- Carries a welding wire feeder on a robot's elbow, and takes the weight of its supply hoses off their plugs.
- Datum: the centre of the elbow's flat pad, which has four M8 threads on 66 x 32 mm.
- Feeder: 6.5 kg, underside 39 mm above the pad. Its foot has 5.5 mm holes 138 mm behind and 82 mm ahead of the datum, each pair at 48.5 mm to the right and 77.5 mm to the left.
- Its screws go in from above; nuts below can't be reached.
- Hoses: one M6 clip, 250 mm behind and 120 mm left, level with the feeder's underside. Allow 20 N.
- Fast stops may triple these loads.
- Weight on the elbow costs shoulder torque.
- Spatter and dust. 300 a year.

One strip of 5 mm S355, laser-cut and bent four times, makes a low tray: a web on the pad, two legs, and a bar at each end under the feeder's foot. It replaces a welded frame and needs only drilling and tapping afterwards.

Only the two end bars are as wide as the feeder, 137 mm. The front leg and most of the web are 60 mm wide; the rear leg and the web next to it are 26 mm, which saves weight. The M5 threads are in the bars, six turns deep, so no nuts are needed.

A tongue runs from the rear bar to the hose clip. The weakest section is where the 26 mm strip meets the wide web. With half the feeder 86 mm behind it and the hoses 198 mm behind, it bends at (32 × 86 + 20 × 198) / 108 = 62 MPa, or 186 MPa in a fast stop. S355 leaves room for the twist that the offset clip adds.

The bends have 7.5 mm inside radius. Paint covers the steel.

CAD program (CadQuery, mm):

```python
"""Feeder bracket. x points forward, y left, and z up from the pad, whose centre (the brief's datum) lies at x = -4."""

import math
import cadquery as cq


def polar(radius, angle, u=0, v=0):
    return u + radius * math.cos(math.radians(angle)), v + radius * math.sin(math.radians(angle))


def grid(width, height, u=0, v=0):
    return [(u + a * width / 2, v + b * height / 2) for a, b in ((1, 1), (-1, 1), (-1, -1), (1, -1))]


CLEAR = {3: 3.4, 4: 4.5, 5: 5.5, 6: 6.6, 8: 9, 10: 11, 12: 13.5, 14: 15.5, 16: 18}
SUPPLY_CLIP_SCREW = 6
FEEDER_PAD_Z, FEEDER_PAD_SPOTS = 217, grid(66, 32, -4)
FEEDER_Y = (-36, 65)
FEEDER_Z = (256, 440)
FEEDER_RAIL = 18
STAND_T, STAND_BEND_R, STAND_X, STAND_LIP, STAND_LEG_W = 5, 7.5, (-108, 100), 31, 26
FEEDER_SPOTS = [(x, y) for x in (STAND_X[0] - 34, STAND_X[1] - 22) for y in (FEEDER_Y[0] - 12.5, FEEDER_Y[1] + 12.5)]


def prism(z, outline, height):
    """An outline drawn up from z: arcs on its circles, and tangents between them."""
    normals = []
    for (u0, v0, r0), (u1, v1, r1) in zip(outline, outline[1:] + outline[:1]):
        normals.append(math.degrees(math.atan2(v1 - v0, u1 - u0) - math.acos((r0 - r1) / math.hypot(u1 - u0, v1 - v0))))
    path = cq.Workplane("XY", origin=(0, 0, z))
    for k, (u, v, r) in enumerate(outline):
        come, go = normals[k - 1], normals[k]
        turn = (go - come) % 360
        start = polar(r, come, u, v)
        path = path.lineTo(*start) if k else path.moveTo(*start)
        path = path.threePointArc(polar(r, come + turn / 2, u, v), polar(r, go, u, v))
    return path.close().extrude(height)


def drill(z, spots, d, depth):
    """Cutters for a group of holes that go down from z."""
    return cq.Workplane("XY", origin=(0, 0, z)).pushPoints(spots).circle(d / 2).extrude(-depth)


STAND_H = FEEDER_Z[0] - FEEDER_PAD_Z
STAND_Y = (FEEDER_Y[0] - FEEDER_RAIL, FEEDER_Y[1] + FEEDER_RAIL)
STAND_WAIST = (STAND_X[0] - 22, -56)  # the rear leg is narrow between these
STAND_WEB_W, STAND_BAR = 60, 18  # the web is narrow, and only a bar at each end is as wide as the feeder
STAND_TAIL = STAND_X[0] - 46
TONGUE = [(-142, 70, 8), (-266, 120, 26), (-142, 0, 8)]
TONGUE_SPOTS = [(-254, 120)]


def notches(x0, x1, width, height):
    """What is cut from both edges of a strip, to leave it this wide."""
    y = (width / 2 + 100) / 2
    return (
        cq.Workplane("XY")
        .pushPoints([((x0 + x1) / 2, y), ((x0 + x1) / 2, -y)])
        .rect(x1 - x0, 100 - width / 2)
        .extrude(height)
        .edges("|Z")
        .fillet(4)
    )


def bend(body, corners, r):
    """Rounds the edges along y that stand at these (x, z) corners."""
    return body.edges("|Y").filter(lambda e: (round(e.Center().x), round(e.Center().z)) in corners).fillet(r)


t, (rear, fore), h = STAND_T, STAND_X, STAND_H
lip = fore - STAND_LIP
bracket = (
    cq.Workplane("XZ", origin=(0, STAND_Y[1], 0))
    .polyline([(STAND_TAIL, h - t), (rear, h - t), (rear, 0), (fore, 0), (fore, h), (lip, h), (lip, h - t), (fore - t, h - t), (fore - t, t), (rear + t, t),
               (rear + t, h), (STAND_TAIL, h)])
    .close()
    .extrude(STAND_Y[1] - STAND_Y[0])
)
inner = [(rear, h - t), (fore - t, h - t), (fore - t, t), (rear + t, t)]
outer = [(rear, 0), (fore, 0), (fore, h), (rear + t, h)]
for corners, r in ((inner, STAND_BEND_R), (outer, STAND_BEND_R + t)):
    bracket = bend(bracket, corners, r)

for span, width, z1 in ((STAND_WAIST, STAND_LEG_W, h), ((rear, fore + 9), STAND_WEB_W, h / 2), ((lip + STAND_BAR, fore + 9), STAND_WEB_W, h)):
    bracket = bracket.cut(notches(*span, width, z1))

bracket = (
    bracket.union(prism(h - t, TONGUE, t))
    .cut(drill(h, FEEDER_SPOTS, 5, t))
    .cut(drill(h, TONGUE_SPOTS, SUPPLY_CLIP_SCREW, t))
    .cut(drill(t, FEEDER_PAD_SPOTS, CLEAR[8], t))
)

result = bracket
```
